The battery of a wearable rescue frame lies loose in its bay, so that it can be changed at the roadside. It must not rattle or jump while the wearer walks and climbs.

Datum: the middle of the battery's top face, which measures 152 × 84 mm.

- The closed door's flat underside lies 5 mm above that face. The door lifts straight off.
- A pull ribbon 20 mm wide crosses the middle of the face along its 84 mm side, and stands 4.4 mm above it. It must stay free to be grasped.
- The battery weighs 1.15 kg. Hold it against jolts of three times its weight, 34 N in all, shared by two of these parts, one on each side of the ribbon.
- Changing the battery must need no extra step.
- 12 a year.

A spring that fills a 5 mm gap and never has to be handled can be a piece of foam on the door: it comes away with the door and leaves the battery clear.

I take foam 6 mm thick. The closed door squeezes it by 1 mm, a sixth, so it always bears on the battery. Each piece is 36 × 50 mm with rounded corners, about 1,755 mm². The two together have 3,510 mm², so a grade that pushes back with 10 kPa at that squeeze gives 35 N, just over the 34 N asked for.

With their centres 42 mm to each side of the middle, they begin 24 mm out. That leaves 14 mm between foam and ribbon on each side, and the outer edges stay 16 mm inside the ends of the battery. The shape is a plain rectangle cut flat from sheet.

The model, in build123d:

```python
"""Battery cushion. The origin is the middle of its face on the battery, 42 mm to one side of the brief's datum; x runs along the battery's 152 mm side, and z toward the door."""

from build123d import *

CUSHION_T = 6
width = 36
height = 50
thickness = CUSHION_T
reliefs = ()

with BuildPart() as pad:
    with BuildSketch():
        RectangleRounded(width, height, min(width, height) / 5)
        for x, y, d in reliefs:
            with Locations((x, y)):
                Circle(d / 2, mode=Mode.SUBTRACT)
    extrude(amount=thickness)

result = pad.part
```
